In a robot's wrist, a 17-tooth pinion of module 1 drives an 83-tooth ring gear 50 mm away, and this part holds the pinion's two 12 × 28 × 8 bearings so that the mesh can be set from outside by 0.1 mm either way. Forward from the housing's joint face, its 32 mm seat runs from −31.5 to 11.5 mm and continues as a 22 mm room to 18.5; the bearings lie at −31 to −23 and 0 to 8, with a 0.5 mm shim ring behind the sleeve and the rear one to set the end play, the ring gear's teeth, 85 mm across their tips, at −14 to −2. Two M4 threads point into the small room at 15 mm, 7 mm to each side of the seat's axis; the gears push with 1.3 kN along the mesh and 0.5 kN apart, grease comes in from the front and must pass, and 400 are needed a year.

Both bearings must move together, or the pinion would tilt, so one sleeve holds them in a single bore. That bore is 0.4 mm off the sleeve's axis, square to the line between the gears. Turning the sleeve by 15° moves the pinion 0.4 × sin 15° = 0.10 mm in or out of mesh.

The outside is 31.98 mm, to turn in its seat. A 28 mm bore leaves a wall of only 1.6 mm at the thin side, so I use C45 steel. It is turned first, and the bearing bore is then bored off centre.

A 20 mm stub at the front has a flat 2 mm from the axis. The two screws press on it from one side, 7 mm either way, so one turns the sleeve and the other locks it. They have little to hold: 0.5 kN × 0.4 mm = 0.2 N m, and with the sleeve turned by 15° the push along the mesh adds 1.3 kN × 0.10 mm = 0.13 N m, so 0.33 N m at most.

A 14 mm window lets the ring gear's teeth in, with 1 mm free at each side. A 4 mm hole passes the grease.

The model, in build123d:

```python
"""Eccentric sleeve. It carries both bearings of the pinion. Two set screws on its flat turn it and then lock it against each other: 15 degrees either way move the pinion 0.1 into or out of mesh.

Z = 0 is the stub's front end and Z runs rearward, so the housing's joint face lies at Z = 18; the ring gear is on the -X side.
WRIST_FACE, PINION_BEARING_X, PINION_FACE and the sleeve's SHOULDER and END count forward instead, with the joint face at 62."""

import math
from typing import NamedTuple
from build123d import *

CENTRE = (0, 0)
LEAD_IN = 0.5
SLIDING_FIT = -0.01
PITCH = {3: 0.5, 4: 0.7, 5: 0.8, 6: 1, 8: 1.25, 10: 1.5, 12: 1.75, 16: 2, 20: 1.5, 25: 1.5}
DRILL_POINT = 140


def oblong(u0, u1, v0, v1, radius):
    return [(u0, v0, radius), (u1, v0, radius), (u1, v1, radius), (u0, v1, radius)]


WRIST_FACE = 62
ECCENTRIC_D, ECCENTRIC_STUB_D, ECCENTRIC_SHOULDER, ECCENTRIC_END, THROW = 32, 20, 73.5, 80, 0.4
ECCENTRIC_FLAT = 2
PINION_BEARING = (12, 28, 8)
PINION_BEARING_X = 31


def plane(axis, level):
    """The plane square to an axis; its coordinates are the other two, in alphabetical order."""
    return {"X": Plane.YZ.offset(level), "Y": Plane.XZ.offset(-level), "Z": Plane.XY.offset(level)}[axis[-1]]


def point(axis, at, level):
    return plane(axis, level).from_local_coords(at)


def direction(side):
    return Vector(*(float(side[0] + "1") * (side[1] == a) for a in "XYZ"))


def rounded_corners(polygon, inset=0, least=0.0):
    """Start, middle and end of each corner of an anticlockwise polygon of (u, v, radius), moved inward by inset."""
    spots, arcs = [Vector(u, v) for u, v, _ in polygon], []
    for k, spot in enumerate(spots):
        a, b = (spot - spots[k - 1]).normalized(), (spots[(k + 1) % len(spots)] - spot).normalized()
        turn = math.atan2(a.cross(b).Z, a.dot(b))
        hand, inward = math.copysign(1, turn), Vector(-a.Y - b.Y, a.X + b.X).normalized()
        corner = spot + inward * (inset / math.cos(turn / 2))
        radius = max(polygon[k][2] - hand * inset, least) if polygon[k][2] else 0
        back = radius * math.tan(abs(turn) / 2)
        arcs.append((corner - a * back, corner + inward * (hand * radius * (1 / math.cos(turn / 2) - 1)), corner + b * back))
    return arcs


def outline(polygon, inset=0):
    arcs, edges = rounded_corners(polygon, inset, 2 if inset else 0), []
    for k, (start, middle, end) in enumerate(arcs):
        if (start - arcs[k - 1][2]).length > 1e-6:
            edges.append(Edge.make_line(arcs[k - 1][2], start))
        if (end - start).length > 1e-6:
            edges.append(Edge.make_three_point_arc(start, middle, end))
    return Face(Wire(edges))


def prism(axis, polygon, start, end, inset=0, draft=0, edge=0):
    """An outline extruded between two levels; with draft it narrows toward the end, with edge both rims are rounded."""
    first = plane(axis, start) * outline(polygon, inset)
    if draft:
        last = plane(axis, end) * outline(polygon, inset + abs(end - start) * math.tan(math.radians(draft)))
        return Solid.make_loft([first.outer_wire(), last.outer_wire()], ruled=True)
    solid = Solid.extrude(first, direction("+" + axis) * (end - start))
    ends = solid.faces().sort_by(getattr(Axis, axis))
    return solid.fillet(edge, ends[0].edges() + ends[-1].edges()) if edge else solid


def spun(axis, at, profile):
    """A profile of (radius, level) or (radius, level, corner radius), revolved about an axis."""
    frame = Plane(point(axis, at, 0), x_dir=(0, 0, -1) if axis != "Z" else (1, 0, 0), z_dir=direction("+" + axis))
    return Solid.revolve(frame * (Plane.XZ * outline([(*p, 0)[:3] for p in profile])), 360, Axis(frame.origin, frame.z_dir))


def rod(axis, at, d, start, end, bore=0):
    return spun(axis, at, [(bore / 2, start), (d / 2, start), (d / 2, end), (bore / 2, end)])


def remove(*solids):
    add(solids, mode=Mode.SUBTRACT)


class Cut(NamedTuple):
    """A feature cut from one side, between two levels along that side's axis. A slanted hole has a place of its own."""
    kind: str
    name: str
    side: str
    at: list
    size: float
    top: float
    floor: float
    place: Location = Location()
    core: float = 0


def land(name, side, polygon, top, floor):
    return Cut("land", name, side, polygon, 0, top, floor)


def seat(name, side, at, d, top, floor):
    """An H7 bore with a lead-in chamfer."""
    return Cut("seat", name, side, [at], d, top, floor)


def drilled(name, side, spots, d, top, floor):
    return Cut("drill", name, side, spots, d, top, floor)


def tap_drill(cut):
    """Diameter and depth of the hole under a thread or a reamer."""
    depth = abs(cut.top - cut.floor)
    return (round(cut.size - 0.1, 1), depth + 1) if cut.kind == "ream" else (round(cut.size - PITCH[cut.size], 1), depth + 2 * PITCH[cut.size])


def point_length(d):
    return d / 2 / math.tan(math.radians(DRILL_POINT / 2))


def machine(cuts):
    """Cuts the features out of the piece that is being built: faces and seats first, then the holes."""
    faces, holes = [], []
    for cut in cuts:
        axis, r, depth = cut.side[1], cut.size / 2, abs(cut.top - cut.floor)
        if cut.kind == "land":
            faces.append(prism(axis, cut.at, cut.floor, cut.top))
            continue
        if cut.kind == "annulus":
            faces.append(rod(axis, cut.at[0], cut.size, *sorted((cut.top, cut.floor)), cut.core))
            continue
        if cut.kind == "seat":
            wall = [(r + LEAD_IN, 0), (r, LEAD_IN), (r, depth), (0, depth)]
        elif cut.kind == "drill":
            wall = [(r, 0), (r, depth), (0, depth + point_length(cut.size))]
        elif cut.kind in ("tap", "ream"):
            core, deep = tap_drill(cut)
            wall = [(r, 0), *([(r, depth), (core / 2, depth), (core / 2, deep)] if cut.kind == "tap" else [(r, deep)]), (0, deep + point_length(core))]
        else:
            wall = [(r, 0), (r, depth), (0, depth)]
        profile = [(radius, cut.top - float(cut.side[0] + "1") * down) for radius, down in [(0, 0), *wall]]
        (holes if cut.kind in ("drill", "tap", "ream") else faces).extend(cut.place * spun(axis, at, profile) for at in cut.at)
    for tools in filter(None, (faces, holes)):
        remove(*tools)


class Turned(NamedTuple):
    """A round piece along Z. Outside and inside are steps of (diameter, from, to); a bore that starts above the lower end is blind."""
    outside: list
    inside: list = []
    chamfer: float = LEAD_IN


def contour(steps, chamfer, hand):
    """(radius, z) along turned steps, every proud corner chamfered; hand is 1 outside and -1 inside."""
    spots = []
    for k, (d, start, end) in enumerate(steps):
        falls = [hand * (d - steps[j][0]) / 2 if 0 <= j < len(steps) else 2 * chamfer for j in (k - 1, k + 1)]
        first, last = [min(chamfer, max(fall, 0) * 0.6) for fall in falls]
        spots += [(d / 2 - hand * first, start), (d / 2, start + first)] if first else [(d / 2, start)]
        spots += [(d / 2, end - last), (d / 2 - hand * last, end)] if last else [(d / 2, end)]
    return spots


def turned(shape):
    outside = contour(shape.outside, shape.chamfer, 1)
    inside = contour(shape.inside, LEAD_IN, -1) or [(0, outside[0][1]), (0, outside[-1][1])]
    if inside[0][1] > outside[0][1]:
        inside[:2] = [(0, outside[0][1]), (0, inside[0][1]), (inside[1][0], inside[0][1])]
    return spun("Z", CENTRE, outside + inside[::-1])


PINION_FACE = (47, 61)
ECCENTRIC_STUB, ECCENTRIC_LENGTH, ECCENTRIC_FLOOR = [ECCENTRIC_END - x for x in (ECCENTRIC_SHOULDER, PINION_BEARING_X, WRIST_FACE + PINION_BEARING[2])]
ECCENTRIC_SLEEVE = Turned([(ECCENTRIC_STUB_D, 0, ECCENTRIC_STUB), (ECCENTRIC_D + 2 * SLIDING_FIT, ECCENTRIC_STUB, ECCENTRIC_LENGTH)], [(22, ECCENTRIC_FLOOR - 1, ECCENTRIC_LENGTH)])
ECCENTRIC_SLEEVE_CUTS = [seat("bearing bore", "+Z", (0, THROW), PINION_BEARING[1], ECCENTRIC_LENGTH, ECCENTRIC_FLOOR), drilled("grease way", "+Z", [(6.5, 0)], 4, ECCENTRIC_FLOOR - 1, ECCENTRIC_STUB - 1),
                         land("window for the ring gear", "-X", oblong(-26, 26, ECCENTRIC_END - PINION_FACE[1], ECCENTRIC_END - PINION_FACE[0], 6.5), -ECCENTRIC_D / 2, -3),
                         land("flat for the mesh screws", "+X", oblong(-20, 20, -8, ECCENTRIC_STUB, 6.5), ECCENTRIC_STUB_D / 2, ECCENTRIC_FLAT)]
casting = turned(ECCENTRIC_SLEEVE)
cuts = ECCENTRIC_SLEEVE_CUTS

with BuildPart() as piece:
    add(casting)
    machine(cuts)

result = piece.part
```
